Two drives in a walking robot's calf work its foot through cranks and rods. This part carries both and ties the leg's two shells together.

Measure from the knee axis, in the leg's middle plane. The part's front face lies 42 mm behind it. The drives, 62 across, sit ahead of that face, 139 and 202 below the knee. Each has a 50 spigot, 2 deep, and six M3 threads on a 56 circle, 45 and 90 degrees off the vertical. A 44 hub turns in each from behind; its crank sweeps sideways to 35 from its axis, 49.5 behind the knee.

Shell lugs have M4 threads 35 aside, 170.5 down, and 33 aside, 225 down, and a 6 mm dowel 34 aside, 180 down. A bearing bridge seats 56 behind the knee on two M4 screws in 6 mm sleeves, 170.5 and 233.5 down. A panel needs one M3 thread, 245 down. The shells leave 45 either side at the upper lugs, 40 at the lower.

Both rods together pull 4.8 kN along the leg. 600 a year.

The cranks leave 7.5 mm behind the front face, so I make the plate 7 thick and sink the drives' screw heads by 3. They end flush, and 4 mm stays under them.

Each drive gets a 47 bore, which clears the turning hub by 1.5 all round, with a 50 recess 2.5 deep for its spigot. The bores leave a web of 16 between them. The upper of two 11 mm pillars stands there, the other below the lower bore. They rise 7 from the plate to the bridge's seat, and each is reamed for half a sleeve and tapped M4.

The rods' pull should not rest on screw friction. One reamed 6 mm hole a side takes it: 4800 / 2 / (6 x 7) = 57 MPa, which is light for 7075.

With the pillars in one piece, the part is milled from a block, nearly all of it from the back, then anodised black. It ends up 80 wide and 140 high, tapering with the calf.

CAD program (CadQuery, mm):

```python
"""Calf plate. Carries both ankle modules and ties the two shank shells together."""

import math
import cadquery as cq

METRIC = {2.5: (0.45, 2.9, 4.5, 2), 3: (0.5, 3.4, 5.5, 2.5), 4: (0.7, 4.5, 7, 3), 5: (0.8, 5.5, 8.5, 4), 6: (1, 6.6, 10, 5)}
CLEAR = {d: sizes[1] for d, sizes in METRIC.items()}
CLOSE_FIT = 0.02
MOUNT_ANGLES = (45, 90, 135, 225, 270, 315)  # six holes of a circle of eight; the other two hold the retainer
SPIGOT = 2
MOUNT_CIRCLE, MOUNT_SCREW = 56, 3
PILOT = 50  # spigot that centres the module in its link
HUB = 44  # of the link that it drives

SUNK = 3
CALF_FACE, CALF_PLATE, CALF_MODULES = -42, 7, {"upper": -139, "lower": -202}  # z
CALF_OUTLINE = [(14, -111, 4), (33, -122, 8), (40, -164, 8), (40, -177, 8), (38, -229.5, 4), (7, -229.5, 7), (7, -251, 5)]
CALF_LUGS = ((35, -170.5), (33, -225))
CALF_DOWEL, CALF_DOWEL_AT = (6, 16), (34, -180)  # one in each shell takes the rods' reaction: 4800 N at most, 57 MPa on the holes
CRANK_HEIGHT = 13.5
BRIDGE_X = CALF_FACE - CRANK_HEIGHT - 0.5
PILLAR, PILLARS, BRIDGE_SLEEVE = 11, (-170.5, -233.5), (4.2, 6, 10)  # a dowel sleeve round each of the bridge's screws locates it
CALF_POST = (0, -245)  # of the panel, on the plate


def both(corners):
    """A front view that is the same left and right, from its left half."""
    return [*corners, *((-c[0], *c[1:]) for c in corners[::-1])]


def outline(corners, plane):
    """A closed wire on a workplane, round corners (u, v, radius)."""
    points = [cq.Vector(u, v) for u, v, _ in corners]
    for k, (_, _, radius) in enumerate(corners):
        p = points[k]
        a = (points[k - 1] - p).normalized()
        b = (points[(k + 1) % len(points)] - p).normalized()
        half = a.getAngle(b) / 2
        run = radius / math.tan(half)
        start, end = p + a * run, p + b * run
        middle = p + (a + b).normalized() * (radius * (1 / math.sin(half) - 1))
        plane = plane.lineTo(start.x, start.y) if k else plane.moveTo(start.x, start.y)
        plane = plane.threePointArc((middle.x, middle.y), (end.x, end.y))
    return plane.close()


def pairs(spots):
    """Points for places (y, z), left and right."""
    return [(s * y, z) for y, z in spots for s in (1, -1)]


def mount_points(z):
    r = MOUNT_CIRCLE / 2
    return [(r * math.sin(math.radians(a)), z + r * math.cos(math.radians(a))) for a in MOUNT_ANGLES]


def seen_from_behind(x):
    """A workplane at x that faces -X, with Z up."""
    return cq.Workplane(cq.Plane(origin=(x, 0, 0), xDir=(0, -1, 0), normal=(-1, 0, 0)))


back = CALF_FACE - CALF_PLATE
front_plane = cq.Workplane("YZ", origin=(CALF_FACE, 0, 0))
back_plane = seen_from_behind(back)
pillar_points = [(0, z) for z in PILLARS]

piece = outline(both(CALF_OUTLINE), cq.Workplane("YZ", origin=(back, 0, 0))).extrude(CALF_PLATE)

pillars = (
    cq.Workplane("YZ", origin=(BRIDGE_X, 0, 0))
    .pushPoints(pillar_points)
    .circle(PILLAR / 2)
    .extrude(CALF_FACE - BRIDGE_X)
)
piece = piece.union(pillars)

# What the plate needs to carry the modules
piece = (
    piece.copyWorkplane(front_plane)
    .pushPoints([(0, z) for z in CALF_MODULES.values()])
    .cboreHole(HUB + 3, PILOT, SPIGOT + 0.5)
)
piece = (
    piece.copyWorkplane(back_plane)
    .pushPoints([p for z in CALF_MODULES.values() for p in mount_points(z)])
    .cboreHole(CLEAR[MOUNT_SCREW], METRIC[MOUNT_SCREW][2] + 0.5, SUNK)
)

# Lugs and dowels of the shells, and the panel's post
piece = piece.copyWorkplane(back_plane).pushPoints(pairs(CALF_LUGS)).cboreHole(CLEAR[4], 7.5, SUNK + 0.5)
piece = piece.copyWorkplane(back_plane).pushPoints(pairs([CALF_DOWEL_AT])).hole(CALF_DOWEL[0])
piece = piece.copyWorkplane(back_plane).pushPoints([CALF_POST]).hole(3)

# Sleeves and screws of the bridge
piece = (
    piece.copyWorkplane(seen_from_behind(BRIDGE_X))
    .pushPoints(pillar_points)
    .cboreHole(4, BRIDGE_SLEEVE[1] - CLOSE_FIT, BRIDGE_SLEEVE[2] / 2)
)

result = piece
```
